The moving end of a 24 mm wide cable chain has to travel with a 12 mm thick aluminium table, although the chain runs outside the table's edge: its middle is 17 mm out on one table and 21 mm on the other. This arm joins them, with the chain's end resting 12 mm above the table's top and held by two M3 screws 4 mm either side of the chain's middle, in line across the chain. Allow 10 N from chain, hose and lead in any direction; along the travel there is 14 mm free on one side of the chain screws and 12 mm on the other, and 600 arms are made each year.

A flat bar of 12 mm 6061-T6 bridges the height exactly, with the table under one end and the chain on the other. It needs no fold or step, and milling from two sides finishes it.

The bar is 64 x 20 mm, which leaves at least 2 mm at either side in the free length. Its outer end reaches 12 mm past the chain's middle, as far as the chain's own edge. The M3 threads are blind, 6 mm deep.

Two M4 screws stand 30 and 44 mm from the chain's middle, so one arm suits both tables. Their heads are sunk 5 mm. The worst pull is along the travel, across the bar: the nearer screw then takes 10 x 44/14 = 31 N, which is little for an M4.

CAD program (CadQuery, mm):

```python
"""Chain arm."""

import math
import cadquery as cq

G18 = 9.73  # G1/8 pipe thread
PITCH = {3: 0.5, 4: 0.7, 5: 0.8, 6: 1, 8: 1.25, G18: 0.907}
CORE = {3: 2.5, 4: 3.3, 5: 4.2, 6: 5, 8: 6.8, G18: 8.8}
CLEARANCE = {3: 3.4, 4: 4.5, 5: 5.5, 6: 6.6}
COUNTERBORE = {3: 6.5, 4: 8.2, 5: 10, 6: 14}


def span(width, middle=0):
    return middle - width / 2, middle + width / 2


def size(ends):
    return ends[1] - ends[0]


def mid(ends):
    return (ends[0] + ends[1]) / 2


CHAIN_HOLES = span(8)
ARM_X, ARM_W, ARM_T = (-12, 52), 20, 12
CHAIN_ARM_SCREWS = [(30, 0), (44, 0)]

arm = (
    cq.Workplane("XY")
    .center(mid(ARM_X), 0)
    .rect(size(ARM_X), ARM_W)
    .extrude(ARM_T)
    .edges("|Z")
    .fillet(2)
)

# Clearance holes, with their counterbores
arm = (
    arm.faces(">Z")
    .workplane(origin=(0, 0, ARM_T))
    .pushPoints(CHAIN_ARM_SCREWS)
    .cboreHole(CLEARANCE[4], COUNTERBORE[4], 5)
)

# Blind threads, with the core drilled deeper
arm = (
    arm.faces(">Z")
    .workplane(origin=(0, 0, ARM_T))
    .pushPoints([(x, 0) for x in CHAIN_HOLES])
    .cboreHole(CORE[3], 3, 6, depth=6 + math.ceil(4 * PITCH[3]) / 2)
)

result = arm
```
